Front wall of a weatherproof electrics box, where the operator switches off the battery and the emergency stop lead plugs in. Datum: middle of the box's underside.

The wall closes a folded sheet U, 360 wide and 170 high outside, whose lower corners have a 3.5 mm outer radius. It is welded in, and a rim is welded along its top.

The isolator sits behind the wall at height 120, on the centre line. Its 25 mm neck comes through, and its two M5 inserts, 10 deep, lie 54 apart on a level line. The socket for the stop lead screws in from outside, 90 to the left as the vehicle drives and at the same height. It has 8 mm of M16 x 1.5 thread.

The key is used daily with gloves; the plug parts whenever the load deck comes off. IP54; 100 a year.

Daily twisting of the key would make a thin wall flex and work its gasket loose, and the socket wants a thread in the wall itself. Both point to plate, so I use 5 mm S235, laser-cut flat. It gives the M16 x 1.5 socket just over three full turns, so no loose nut is needed inside a crowded box.

The outline follows the U: 360 x 170 with 3.5 mm lower corners, which leaves an even seam to weld tight.

The isolator's neck gets a 26 mm hole, half a millimetre clear all round. Two 5.5 mm holes, 54 apart, take its screws from the front. The socket's thread is tapped at 90 to the left, height 120, and masked when the box is painted.

The model, in CadQuery:

```python
"""Switch panel, drawn flat: x to the right as the vehicle drives, y up from the box's underside, z from the outer face into the box."""

import cadquery as cq

CLEAR = {3: 3.4, 4: 4.5, 5: 5.5, 6: 6.6, 8: 9, 10: 11, 12: 13.5}  # clearance holes by screw size
BOX = 360
BOX_H = 170
BOX_T = 1.5
BOX_R = 2
GLAND_WALL_T = 5
PANEL_Z, STOP_LEAD_X, STOP_SOCKET_D, ISOLATOR_HOLE, ISOLATOR_SCREWS = 120, -90, 16, 26, 54

panel = (
    cq.Workplane("XY")
    .box(BOX, BOX_H, GLAND_WALL_T, centered=(True, False, False))
    .faces("<Y")
    .edges("|Z")
    .fillet(BOX_R + BOX_T)
    .faces(">Z")
    .workplane(origin=(0, 0, 0))
    .pushPoints([(STOP_LEAD_X, PANEL_Z)])
    .hole(STOP_SOCKET_D)  # M16 x 1.5
    .pushPoints([(0, PANEL_Z)])
    .hole(ISOLATOR_HOLE)
    .pushPoints([(-ISOLATOR_SCREWS / 2, PANEL_Z), (ISOLATOR_SCREWS / 2, PANEL_Z)])
    .hole(CLEAR[5])
)

result = panel
```
